Please design the bracket that holds the tail fin of an underwater vehicle; two are used, one on each side of the fin's root, and one part number should serve both.

The fin is a polyethylene plate 38 mm thick on the centre plane. Its root runs forward to the aft face of the stern frame, at x 1050 from the stern, and there spans z 1010 to 1158 above the keel. The frame is 19 mm plate, and screws can come through it from its fore side. The tail cones beside the fin leave 55 mm on each side of the centre plane at the tightest point.

Water moving sideways at 1 m/s puts about 200 N on the blade, 740 mm aft of the frame. That makes 148 N m at the frame. The bracket's edges lie where hands and mooring lines pass. It works in sea water, and we need six a year.

Two flat plates clamping the root make a sandwich, and a sandwich resists sideways bending well. Each is 6061-T6, 19.05 mm thick, laser-cut to 410 × 124 mm and painted. The pair stands 38 mm to either side of the centre plane, inside the 55 mm available.

Two M8 screws through the frame enter each plate's front edge, in threads 24 mm deep. The plates' middles are 57 mm apart, so 148 N m pulls on two screws with 148,000 / (2 × 57) = 1.3 kN each, which is modest for M8.

At each of two stations 220 mm apart the plate has one clearance hole and one M8 thread, 25 mm above and below its middle. Turn one plate over and every clearance hole faces a thread. The bolts then go in from both sides without nuts, and both plates are the same part. The aft corners have a 30 mm radius and the cut edges a 0.5 mm chamfer, so that lines slide off.

The part in OpenSCAD (millimetres):

```openscad
// Fin bracket. Two of them, one turned over, clamp the fin's root between them.
//
// x runs forward from the stern. y and z start at the plate's middle, which lies
// 28.5 mm off the centre plane and 1084 mm above the keel.

$fn = 96;

FIN_CORNER_R = 30;
FIN_BRACKET_X = 640;
FIN_BRACKET_H = 124;
FIN_BOLTS_X = [690, 910];
FIN_BOLT_Z = 25;
FIN_SCREW_Z = 40;
PLATE = 19.05;
HALF = PLATE / 2;
EDGE_BREAK = 0.5;  // on the cut edges, which hands and lines meet
STERN_FRAME = 1060;
SIDES = [-1, 1];

// M8
SIZE = 8;
PITCH = 1.25;
TAP_DRILL = 6.8;
CLEARANCE = 9;

eps = 2;  // the cutters' overlap


// Both bores start at z = 0 and run along +z.
module clear_bore(depth) {
    translate([0, 0, -eps])
        cylinder(d = CLEARANCE, h = depth + 2 * eps);
}

module tap_bore(depth) {
    r = TAP_DRILL / 2;
    deep = depth + 2.5 * PITCH;
    rotate_extrude()
        polygon([
            [0, -eps], [SIZE / 2, -eps], [SIZE / 2, depth],
            [r, depth], [r, deep], [0, deep + 0.6 * r]
        ]);
}

module fin_bracket_outline() {
    left = FIN_BRACKET_X + FIN_CORNER_R;
    hull() {
        for (side = SIDES)
            translate([left, side * (FIN_BRACKET_H / 2 - FIN_CORNER_R)])
                circle(r = FIN_CORNER_R);
        translate([left, -FIN_BRACKET_H / 2])
            square([STERN_FRAME - HALF - left, FIN_BRACKET_H]);
    }
}

module plate() {
    rotate([90, 0, 0])
        hull() {
            linear_extrude(height = PLATE - 2 * EDGE_BREAK, center = true)
                fin_bracket_outline();
            linear_extrude(height = PLATE, center = true)
                offset(delta = -EDGE_BREAK)
                    fin_bracket_outline();
        }
}

difference() {
    plate();

    for (x = FIN_BOLTS_X) {
        translate([x, -HALF, FIN_BOLT_Z])
            rotate([-90, 0, 0])
                clear_bore(PLATE);
        translate([x, -HALF, -FIN_BOLT_Z])
            rotate([-90, 0, 0])
                tap_bore(PLATE + 3);
    }

    for (side = SIDES)
        translate([STERN_FRAME - HALF, 0, side * FIN_SCREW_Z])
            rotate([0, -90, 0])
                tap_bore(24);
}
```
